On the right of a microscope, a coarse focus knob drives a thin tube, and a fine focus shaft runs through both. This part joins knob to tube and guides the shaft. Distances in mm from the tube's end face, positive outward.
- Tube: stainless, M6 x 0.5 thread from -9 to -1.5, then a 5.3 tip. Its 3.4 bore is too wide to guide the shaft.
- Fine shaft: stainless, 3 diameter, turning independently. A 10 N push on its knob loads this part sideways with about 11 N.
- Coarse knob: ABS, with an 11.95 bore, 12.3 deep, whose inner end is at 3.5. The boss round it is 16.5 outside.
- A fixed sleeve ends at -9 and must not be rubbed.
- Torque from knob to tube reaches 1.2 N m when the focus is forced against its stop, in either direction.
- 1,000 a year.

ABS can't hold a fine 6 mm thread against 1.2 N m, nor guide a 3 mm shaft closely. A brass insert does both, and brass is a good bearing for stainless steel.

Outside it has a straight knurl, 12.3 mm long and 12.15 mm over the crests, pressed into the knob's 11.95 mm bore. A 0.5 mm chamfer leads it in. The torque makes 1,200/6 = 200 N there. A plain 12 mm cylinder would spread this over 464 mm², or 0.4 MPa. Its 0.05 mm interference would press the boss on the hub with about 2.7 MPa, which at a friction of 0.2 grips with 0.5 MPa when new. But ABS relaxes, and at half that pressure the grip is only 0.7 N m, so a plain cylinder would slip in the knob. The knurl has 47 ridges at 0.8 mm pitch. They bite 0.1 mm deep over 11.8 mm and take the 200 N at about 4 MPa, which ABS bears easily. The hub is pressed in hot, so that the ridges sink into softened ABS. Cold, they could stretch the bore by up to 0.2 mm, or 1.7%, and the boss might crack in time.

The M6 x 0.5 thread is screwed on until the tube's end meets the floor. That fixes the hub along the axis, 0.2 mm clear of the sleeve. Since the torque acts both ways, the thread is locked with adhesive: 400 N over 7.3 mm of engagement is about 3 MPa.

Beyond the floor a 3.05 mm bore, 3.5 mm long, guides the shaft. A push of 11 N presses on it with 11/(3 x 3.5) = 1 MPa. Turning, knurling and reaming from bar suit these sizes.

CAD program (build123d, mm):

```python
"""Coarse hub. z points outward, and the tube's end face is at z = 71."""

from build123d import *

CUT = Mode.SUBTRACT
UP = Rot(0, 0, 0)
RUN = 0.05
TUBE_D = 6
ROD = 3
SLEEVE_END = 62
TUBE_END = 71
KNOB_HUB = (12, SLEEVE_END + 0.2, 74.5)
KNURL_D, RIDGES = KNOB_HUB[0] + 0.15, 47  # straight knurl, over its crests; pressed hot into the ABS knob


def rounds(*steps, at=UP, mode=Mode.ADD):
    """Cylinders (d, z0, z1) on the z axis of a place."""
    for d, z0, z1 in steps:
        with Locations(at * Pos(0, 0, (z0 + z1) / 2)):
            Cylinder(d / 2, abs(z1 - z0), mode=mode)


with BuildPart() as hub:
    rounds((KNURL_D, *KNOB_HUB[1:]))
    chamfer(hub.edges().sort_by(Axis.Z)[-1], 0.5)
    with Locations(*[Rot(0, 0, (k + 0.5) * 360 / RIDGES) * Pos(KNURL_D / 2, 0, TUBE_END) * Rot(0, 0, 45) for k in range(RIDGES)]):
        Box(0.5, 0.5, 20, mode=CUT)  # V grooves between the ridges
    rounds((TUBE_D, SLEEVE_END, TUBE_END - 0.75), (5.5, SLEEVE_END, TUBE_END), (ROD + RUN, TUBE_END, 80), mode=CUT)

result = hub.part
```
